A sampling needle, 2.4 mm across, is washed by standing in a blind well while water flows out of it, rises along its outside and spills over. We need the piece that makes the water rise above the well's mouth before it spills.

The well is 7 mm across, in an acrylic body. Its mouth lies in the flat floor of a basin and is widened to 8.1 mm for the first 5 mm of depth. Take that basin floor as the datum. The water must spill 21 mm above it, all round, into the basin. The basin's drain hole comes within 5.75 mm of the well's axis and must stay open. The needle comes down on the same axis and must not touch. The water carries traces of acid and persulfate, without pressure. 300 a year; the joint must not leak.

A plain length of tube is enough. It is 26 mm long: 5 mm stand in the widened mouth and 21 mm rise above the basin's floor.

Stock acrylic tube of 8 mm with a 1 mm wall fits the 8.1 mm seat with a thin gap for cement. Being the same plastic as the body, it bonds to it with acrylic cement, so the joint needs no seal ring.

The 6 mm bore leaves 1.8 mm all round the needle. That is room for the water to rise and for a needle that comes down slightly off centre. The outside stays 1.75 mm clear of the drain hole.

The tube is sawn to length, with square ends, and needs nothing more. The upper end has to be set level, or the water spills on one side only.

CAD program (build123d, mm):

```python
"""Weir tube. z = 0 is its lower end, 5 mm below the basin's floor; RINSE_BASIN_Z and RINSE_WEIR are heights above the bench."""

from build123d import *

RINSE_BASIN_Z = 427
RINSE_WEIR = 448
WEIR_D = 8
WEIR_WALL = 1
WEIR_IN = 5
UP = (0, 0, 1)
LOW = (Align.CENTER, Align.CENTER, Align.MIN)
CUT = Mode.SUBTRACT


def facing(origin, normal, x=None):
    return Location(Plane(origin, x_dir=x, z_dir=normal))


def rods(spots, way, d, length, mode=Mode.ADD):
    with Locations(*[facing(p, way) for p in spots]):
        Cylinder(d / 2, length, align=LOW, mode=mode)


def holes(spots, way, d, depth):
    rods(spots, way, d, depth, CUT)


WEIR_L = RINSE_WEIR - RINSE_BASIN_Z + WEIR_IN

with BuildPart() as tube:
    Cylinder(WEIR_D / 2, WEIR_L, align=LOW)
    holes([(0, 0, 0)], UP, WEIR_D - 2 * WEIR_WALL, WEIR_L)

result = tube.part
```
